- A fork that holds a small camera's cradle under a fixed plate and lets its tilt be set by hand.
- Datum: the plate's underside is z = 0; x forward, y to the left.
- Plate: 40 mm wide, with M3 screws from above on a 24 x 24 mm square about the datum. Only the top of the plate can be reached.
- Cradle: 36 mm wide, tilting about y at z = −18. In each side it has an M3 thread on the axis and another 9.5 mm from it.
- The second thread points straight forward when the camera looks down, and rises 45 degrees as the camera tilts forward. The end positions must be stops.
- The cradle's top swings up to 11.7 mm above the axis.
- The camera weighs a few grams. The setting must hold while the cart drives.
- 20 a year.

Two legs and a back make a U, bent from one laser-cut blank of 2 mm 5052. At 40 mm outside it is as wide as the plate, and the 36 mm inside takes the cradle between the legs.

Each leg has a 3.4 mm pivot hole at z = −18 and an arc slot of 9.5 mm radius. A screw in the slot clamps the leg to the cradle, at a distance from the pivot where friction holds the angle. The screw has 0.2 mm of play, which is 1.2 degrees at that radius. The slot's ends are drawn in by as much, so the camera stops at 0 and 45 degrees.

No spanner gets between back and cradle, so the back has four 4.25 mm holes for clinch nuts. They stand only 1.5 mm down from the sheet, and the swinging cradle passes beneath them. The holes' tolerance is +0.08/−0: the shank of an M3 clinch nut measures up to 4.22 mm, and a 4.2 mm hole would be 0.02 mm too small for it.

The legs end 7 mm below the axis, with corners rounded to 7 mm.

The model, in build123d:

```python
"""Camera yoke. A U whose back lies at z = 0; the tilt axis runs through its legs."""

from build123d import *

M3_CLEAR = 3.4
THIN = 2
BEND_R = 2
ARM_W = 40
ARM_HOLES = 24
YOKE_DROP = 18
YOKE_L = 34
YOKE_END_R = 7
TILT_RANGE = 45
CLAMP_R = 9.5
SLOT_SHORT = 1.2  # degrees that a screw's play adds at each end of its slot
CRADLE_W = ARM_W - 2 * THIN
CLINCH_HOLE = 4.25  # for M3 clinch nuts, +0.08/-0
DOWN = (Align.CENTER, Align.CENTER, Align.MAX)

depth = YOKE_DROP + YOKE_END_R
with BuildPart() as yoke:
    Box(YOKE_L, ARM_W, depth, align=DOWN)
    fillet(yoke.edges().filter_by(Axis.X).group_by(Axis.Z)[-1], BEND_R + THIN)
    fillet(yoke.edges().filter_by(Axis.Y).group_by(Axis.Z)[0], YOKE_END_R)
    with BuildSketch(Plane.YZ):
        with Locations((0, -THIN - depth)):
            RectangleRounded(CRADLE_W, 2 * depth, BEND_R)
    extrude(amount=YOKE_L, both=True, mode=Mode.SUBTRACT)
    with GridLocations(ARM_HOLES, ARM_HOLES, 2, 2):
        Cylinder(CLINCH_HOLE / 2, THIN, align=DOWN, mode=Mode.SUBTRACT)
    with BuildSketch(Plane.XZ):
        with Locations((0, -YOKE_DROP)):
            Circle(M3_CLEAR / 2)
            SlotArc(Edge.make_circle(CLAMP_R, start_angle=SLOT_SHORT, end_angle=TILT_RANGE - SLOT_SHORT), M3_CLEAR)
    extrude(amount=ARM_W, both=True, mode=Mode.SUBTRACT)

result = yoke.part
```
